- Ties the two side arms of a window robot's washing head together and backs its squeegee rubber.
- Datum: middle of the bar; x along it, y toward the glass, z up.
- Arms: inner faces at x = ±134, each with two clearance holes for M3 at y = ±4, z = 0.
- Rubber: its foot is 15 wide, 2.5 thick and 267 long, punched for M3 at x = 0, ±60 and ±120. It is clamped against the underside by a 3 mm strip with M3 threads.
- A roller, 40 in diameter, turns below with its axis at z = -30.
- Twist: one arm alone is lifted while a spring loads the other, which puts 0.5 N m through the bar.
- Wet in use. Five a year.

Flat aluminium bar of 15 x 6 mm gives the rubber's foot its full width and needs only sawing to 268 mm, drilling and tapping. The ends are square, so the bar also sets the distance between the arms.

Each end has two M3 threads, 8 mm deep and 8 mm apart. In a 6 mm bar they leave 1.5 mm above and below. Two screws an end are needed, because one would let the arm turn. Five plain 3.4 mm holes take the screws that draw up the clamping strip from above.

Below, bar, rubber and strip together end at z = -8.5, and the roller begins at -10, so a thicker bar would soon touch it. Under 0.5 N m the bar twists by about 0.4° over its length (torsion constant about 800 mm⁴), which is little enough when the head is lifted.

The model, in build123d:

```python
"""Blade bar."""

from collections import namedtuple
from build123d import *

Elbow = namedtuple("Elbow", "thread thread_l across hex_h d high reach hose way")
DRAIN_ELBOW = Elbow(9.73, 6, 13, 5, 15, 15, 23.5, 8, 5.6)
ARM_X = 134
ARM_TAP = 8
BAR_W = 15
BAR_T = 6
BAR_SCREW = 4
BLADE_SCREWS = 5
BLADE_PITCH = 60
PITCH = {2: 0.4, 3: 0.5, 4: 0.7, 5: 0.8, 6: 1, 8: 1.25, DRAIN_ELBOW.thread: 0.907}
CLEAR = {2: 2.4, 3: 3.4, 4: 4.5, 5: 5.5, 6: 6.6, 8: 8.4}
DOWN = (Align.CENTER, Align.CENTER, Align.MAX)
X = Vector(1, 0, 0)
Z = Vector(0, 0, 1)
SIDES = (1, -1)
BLADE_HOLES = [(k - (BLADE_SCREWS - 1) / 2) * BLADE_PITCH for k in range(BLADE_SCREWS)]


def on(origin, z_dir=Z, x_dir=None):
    """A place: its origin, the way its z points and, where it matters, its x."""
    return Location(Plane(origin=origin, z_dir=z_dir, x_dir=x_dir))


def bore(d, depth, lead_in=0):
    """A hole down from each present location, with its lead-in."""
    Cylinder(d / 2, depth, align=DOWN, mode=Mode.SUBTRACT)
    if lead_in:
        Cone(d / 2, d / 2 + lead_in, lead_in, align=DOWN, mode=Mode.SUBTRACT)


def pilot_depth(size, depth):
    return depth + 2.5 * PITCH[size]


def tapped(size, depth):
    """A blind tapped hole and the pilot hole under it."""
    bore(size, depth)
    bore(size - PITCH[size], pilot_depth(size, depth))


with BuildPart() as bar:
    Box(2 * ARM_X, BAR_W, BAR_T)
    with Locations(*[(x, 0, BAR_T / 2) for x in BLADE_HOLES]):
        bore(CLEAR[3], BAR_T)
    with Locations(*[on((s * ARM_X, t * BAR_SCREW, 0), X * s) for s in SIDES for t in SIDES]):
        tapped(3, ARM_TAP)

result = bar.part
```
